- Purpose: hold two depth cameras low in the front of a delivery robot, aimed at chair seats and table edges.
- Datum: floor under the robot's axis; x sideways, y rearward, z up.
- Cameras: 90 × 25 × 25 mm, 72 g each, with two M3 threads 45 mm apart in the back. The backs are centred at (±65.6, −224.4, 118.7). Each looks 18° outward and 25° up.
- Support: a steel table with its top at z = 87.5, flat back from y = −208, with M4 threads at (±12, −198). Screws go in from above.
- Room: a plastic skirt in front, so the holder stays within radius 260; the cameras themselves reach into openings in the skirt.
- Shock: 5 g over door sills. The aim of one camera relative to the other must stay fixed.
- Make 4,000 a year.

Two separate brackets could each be knocked out of aim. One sheet that carries both cameras fixes the angle between them, so I fold a single piece of 2 mm DC01, zinc plated.

- The foot takes both M4 screws and reaches about 43 mm past the table's flat edge, to bring the stem out near the skirt.
- The stem leans back 26°, and each wing folds back 16° from it. Together these give the 18° outward and 25° upward aim without a twisted bend.
- Each wing is 22 mm wide and 86 mm long, and slopes so that its camera lies level. Two 3.4 mm holes take the camera's screws from behind.
- Small notches under the wings let them fold without tearing, and narrow the stem to 17 mm.

At 5 g the cameras push with 7 N, about 20 mm above that neck, and the wings and the stem between them with 3.3 N, about 14 mm above it: (7 × 20 + 3.3 × 14) / 11.3 = 16 MPa.

The model, in CadQuery:

```python
"""Camera mast. Stands on the steel table, here called the bridge, and leans back; each wing turns a depth camera outward."""

import math
import cadquery as cq

EYE_ANGLE = 18
EYE_FLOOR_R = 260
EYE_SHIFT = -7
EYE_Z = 131
EYE_TILT = 25
WHEEL_D = 165
AXLE_Z = WHEEL_D / 2
BRIDGE_T = 5
BRIDGE_TOP = AXLE_Z + BRIDGE_T
EYE_CAMERA_DEPTH, MAST_T, MAST_HALF, MAST_SCREW = 29, 2, 12, (12, -198)
CAMERA_HOLES = 45


def tan(degrees):
    return math.tan(math.radians(degrees))


def polar(r, degrees):
    """A place r from the robot's axis, so many degrees to the left of straight ahead."""
    return r * math.sin(math.radians(degrees)), -r * math.cos(math.radians(degrees))


def both_sides(half):
    """The whole of an outline that is symmetric about its second axis."""
    return [*half, *((-p[0], *p[1:]) for p in reversed(half) if p[0])]


def sheet(base, corners, t):
    """A flat sheet with corners (u, v), or (u, v, radius) where they are rounded."""
    body = base.polyline([c[:2] for c in corners]).close().extrude(t)
    for u, v, r in [c for c in corners if len(c) > 2]:
        middle = base.plane.toWorldCoords((u, v, t / 2)).toTuple()
        body = body.edges(cq.selectors.NearestToPointSelector(middle)).fillet(r)
    return body


def flange(edge, width, t, angle):
    """A bend of radius t from an edge of a sheet, and the plane on which the sheet runs on.

    The edge's plane lies on the sheet's underside, with y pointing off the sheet; the bend folds up.
    """
    bend = (
        edge.transformed(rotate=(90, 0, 0))
        .moveTo(0, t / 2)
        .rect(width, t)
        .revolve(angle, (0, 2 * t, 0), (1, 2 * t, 0))
    )
    a = math.radians(angle)
    end = (0, 2 * t * math.sin(a), 2 * t * (1 - math.cos(a)))
    return bend, edge.transformed(rotate=(angle, 0, 0), offset=end)


# A plane square to a camera's line of sight; the camera's back lies on it, centred on its origin.
x, y = polar(1, EYE_ANGLE)
camera = cq.Workplane(
    cq.Plane((x * EYE_FLOOR_R, y * EYE_FLOOR_R, EYE_Z), (-y, x, 0), (x, y, tan(EYE_TILT)))
).transformed(offset=(EYE_SHIFT, 0, -EYE_CAMERA_DEPTH))

t, back = MAST_T, camera.plane
lean = math.degrees(math.atan2(back.zDir.z, -back.zDir.y))
splay = math.degrees(math.asin(back.zDir.x))
crease = back.origin + back.xDir * ((MAST_HALF - back.origin.x) / back.xDir.x)
toe = crease.y - (crease.z - BRIDGE_TOP) * tan(lean) + 2 * t * tan(45 + lean / 2)
root, width, wing_w, wing_l = MAST_HALF - 2 * t * tan(splay / 2), 44, 22, 86

foot = (
    cq.Workplane("XY", origin=(0, toe, BRIDGE_TOP))
    .box(width, MAST_SCREW[1] + 10 - toe, t, centered=(True, False, False))
    .edges("|Z and >Y")
    .fillet(6)
)
front = cq.Workplane(cq.Plane((0, toe, BRIDGE_TOP), (-1, 0, 0), (0, 0, 1)))
bend, stem = flange(front, width, t, 90 + lean)
eye = stem.plane.toLocalCoords(crease).y
low = eye - wing_w / 2
upright = sheet(
    stem,
    both_sides([
        (width / 2, 0),
        (width / 2, 6, 2),
        (root - 3, low - 5, 1.5),
        (root - 3, low, 1),
        (root, low),
        (root, low + wing_w),
    ]),
    t,
)

# The left wing, with the two screw holes of its camera
side_edge = stem.transformed(rotate=(0, 0, 90), offset=(-root, eye, 0))
fold, wing = flange(side_edge, wing_w, t, splay)
rise = -wing_l * wing.plane.yDir.z / wing.plane.xDir.z
panel = sheet(
    wing,
    [(-wing_w / 2, 0), (wing_w / 2, 0), (rise + wing_w / 2, wing_l, 5), (rise - wing_w / 2, wing_l, 5)],
    t,
)
camera_screws = (
    camera.pushPoints([(CAMERA_HOLES / 2, 0), (-CAMERA_HOLES / 2, 0)])
    .circle(3.4 / 2)
    .extrude(2 * t, both=True)
)
arm = fold.union(panel).cut(camera_screws)

mast_screws = (
    cq.Workplane("XY", origin=(0, 0, BRIDGE_TOP))
    .pushPoints([MAST_SCREW, (-MAST_SCREW[0], MAST_SCREW[1])])
    .circle(4.5 / 2)
    .extrude(t)
)

result = (
    foot.union(bend)
    .union(upright)
    .union(arm)
    .union(arm.mirror("YZ"))
    .cut(mast_screws)
)
```
